Two dark studs trim the chest of a toy robot. They are decoration only, but small enough to be swallowed, so they must never come out.

Datum: the flat inner seat round the stud's hole, with depth measured forward along the hole.
- Hole: 6.27 mm across at the seat, narrowing forward by 1° a side.
- Visible end: 3.7 mm forward on the axis, sloped 21° like the chest, with a dark dimple in it.
- A circuit board lies 0.9 mm behind the seat and covers most of the hole's surroundings.
- Pull from outside: 70 N, if anything can grip it. Push: 50 N.
- Quantity: 800,000 a year.

A stud fitted from outside would depend on glue alone. This one goes in from inside: its flange, 7.4 mm across, cannot pass the 6.27 mm hole, and cement only stops it from turning and rattling. The flange is 0.9 mm thick, so the board closes in behind it and a push from outside cannot drive it in.

The body tapers with the hole and leaves 0.07 mm a side, which keeps the visible joint fine. Its end is cut at 21° to run with the chest.

Black ABS, injection moulded, gives the colour without paint. The front dimple is 2.6 mm across at its floor. A core from behind meets it to within 1.2 mm, so that floor and the walls, about 1.5 mm, cool alike and do not sink. The gate is on the flange, where the chest hides it.

CAD program (CadQuery, mm):

```python
"""Chest insert."""

import math
import cadquery as cq

INSERT_D = 6
INSERT_Y = -20.1
INSERT_SLOPE = 21
INSERT_SEAT_Y = -16.4


def widened(d, length, draft):
    """Radius of a round hole, d across at its floor, after length of draft."""
    return d / 2 + length * math.tan(math.radians(draft))


high = INSERT_SEAT_Y - INSERT_Y
slope = math.radians(INSERT_SLOPE)

body = (
    cq.Workplane("XZ")
    .polyline(
        [
            (0, high - 2.2),
            (1.5, high - 2.2),
            (widened(3, high - 2.2 + 0.9, 2), -0.9),
            (INSERT_D / 2 + 0.7, -0.9),
            (INSERT_D / 2 + 0.7, 0),
            (INSERT_D / 2 + 0.06, 0),
            (INSERT_D / 2 - 0.06, high + 3),
            (widened(2.6, 4, 8), high + 3),
            (1.3, high - 1),
            (0, high - 1),
        ]
    )
    .close()
    .revolve(360, (0, 0, 0), (0, 1, 0))
)

above = (
    cq.Workplane(cq.Plane((0, 0, 0), (1, 0, 0), (0, math.sin(slope), math.cos(slope))))
    .workplane(offset=high)
    .rect(20, 20)
    .extrude(10)
)

result = body.cut(above)
```
